A robotic mower climbs 25° of wet grass on its rear tyres, which must grip turf and shed mud. With z measured outward from the hub motor's flange, the rim's barrel runs from a lip at z = 10 to its end at z = 66, and tapers from 154.6 to 153.4 mm in diameter. Beyond it a cover of 152 mm diameter fills z = 66 to 74. The rolling radius must be about 90 mm, to match the front wheels. Each tyre carries about 90 N and up to 10 N m, and must come off for replacement without tools that harm the rim. The maker fits two per machine, 6,000 a year.

TPU wears well on paths and stretches enough to need no glue. The bore is 150 mm at its outer end and follows the barrel's taper, so the tyre is stretched by 2.3 % all along. With a modulus of 20 MPa and a 7 mm wall that presses it on with roughly 1.1 kN. At a friction of 0.3 it holds about 25 N m, against 10.

As moulded, the tread lies at 82 mm radius and the studs reach 90; stretched on the rim, both stand about 1.5 mm further out. There are five rows of twenty, each row offset by half a pitch, so some studs are always biting. A stud tapers from 14 x 10.5 mm at its root to 4.5 mm square, which digs in and lets mud fall out. Eight radial slides in the mould release the studs: the flanks along the tread lean 28°, and with the slides parted between studs none stands more than 18° from its slide's pull. Four slides would leave the outermost studs undercut. The outer edge runs on to z = 70 with a wider bore, and so surrounds the inner half of the cover's rim.

The model, in CadQuery:

```python
"""Rear tyre."""

import math
import cadquery as cq

LEAST_DRAFT = math.tan(math.radians(0.6))
WHEEL_R = 90
WHEEL_W = 66
COVER_R = 76
TYRE_BORE_R, TYRE_BACK, TREAD_R, STUDS, STUD_ROWS, STUD_PITCH = 75, 10, 82, 20, 5, 11.5
TYRE_TOP = WHEEL_W + 4


def oblong(length, width, r):
    return cq.Sketch().rect(length, width).vertices().fillet(r)


lean, top = (WHEEL_W - TYRE_BACK) * LEAST_DRAFT, TYRE_TOP
stud_root = TREAD_R - 1
stud = (
    cq.Workplane("YZ")
    .placeSketch(
        oblong(14, 10.5, 2.5),
        oblong(4.5, 4.5, 1.2).moved(cq.Location(cq.Vector(0, 0, WHEEL_R - stud_root))),
    )
    .loft(ruled=True)
)

tyre = (
    cq.Workplane("XZ")
    .polyline([
        (TYRE_BORE_R + lean, TYRE_BACK),
        (TREAD_R - 1.5, TYRE_BACK),
        (TREAD_R, TYRE_BACK + 1.5),
        (TREAD_R, top - 1.5),
        (TREAD_R - 1.5, top),
        (COVER_R + 0.5, top),
        (COVER_R + 0.5, WHEEL_W),
        (TYRE_BORE_R, WHEEL_W),
    ])
    .close()
    .revolve(360, (0, 0, 0), (0, 1, 0))
)
for row in range(STUD_ROWS):
    z = (TYRE_BACK + top) / 2 + STUD_PITCH * (row - STUD_ROWS // 2)
    studs = (
        cq.Workplane("XY", origin=(0, 0, z))
        .polarArray(stud_root, row % 2 / 2 * 360 / STUDS, 360, STUDS)
        .eachpoint(lambda loc: stud.val().moved(loc))
    )
    tyre = tyre.union(studs)

result = tyre
```
